A robot's turret must turn 180° both ways and still meet a solid stop. A swinging piece on the fixed base does this: the turret's stop pushes it over to one side or the other.

- Pivot: a fixed vertical pin, 16 mm, 204 from the turret's axis.
- Turret's stop: a 36 mm round urethane sleeve on a 26 mm steel core, on a radius of 140.
- The base's pocket holds the piece at ±34°. Its flanks support it up to 35 from the pivot, then fall away by 30°.
- Height between pocket floor and cap: 21.
- The turret's case turns 93 from the pivot.
- A return spring hooks onto a 5 mm post, 74 from the pivot.
- The greased pivot takes a 16 × 20 × 2.5 lip seal on top.
- An overrun brings 530 J; the piece may be scrapped by it, but must not let the sleeve pass.
- Wet and dusty. 300 a year.

530 J is too much for a rigid stop of this size, so the dog is meant to bend. That calls for a tough, plain steel: C45 flat bar, quenched and tempered to a yield of at least 420 MPa, milled and blackened. Merely normalised, it may yield at 305 MPa, and by the sum below would take only 460 J.

It is a bar 24 wide and 20 thick with round ends, 98 long. The nose ends 86 from the pivot, 7 clear of the turning case. At ±34° the sleeve can go about 3° past 180° before it jams.

The sleeve then presses about 57 from the pivot, 22 beyond the pocket's knee. An overrun crushes the urethane, and the steel core presses about 61 from the pivot, 26 beyond the knee. The section yields at roughly 20 × 24² / 4 × 420 MPa = 1,210 N m, or 46 kN at the core. Bending through the 30° that the pocket allows takes about 600 J, an estimate still to be tested. The 530 J bend it by about 25°; near 30° the steel core could slip past.

The pivot hole is 16.1 for free swing, with a 20 mm seat, 2.5 deep, for the seal. A 5 mm hole near the nose holds the spring's post.

The model, in CadQuery:

```python
"""Stop dog."""

import cadquery as cq

DOG_THICK = 20
DOG_WIDTH = 24
DOG_LENGTH = 74
DOG_PIN = 16
DOG_SEAL = (DOG_PIN, 20, 2.5)  # a springless lip in the top of the dog keeps water and dust out of its greased pivot
SPRING_POST = 5

dog = (
    cq.Workplane("XY")
    .center(-DOG_LENGTH / 2, 0)
    .slot2D(DOG_LENGTH + DOG_WIDTH, DOG_WIDTH)
    .extrude(DOG_THICK)
)

# A seat sunk into a face, with a lead-in.
dog = (
    dog.faces(">Z")
    .workplane(origin=(0, 0, 0))
    .cboreHole(DOG_PIN + 0.1, *DOG_SEAL[1:])
    .faces(">Z")
    .edges(cq.selectors.RadiusNthSelector(0))
    .chamfer(0.3)
)

dog = dog.faces(">Z").workplane(origin=(-DOG_LENGTH, 0, 0)).hole(SPRING_POST)

result = dog
```
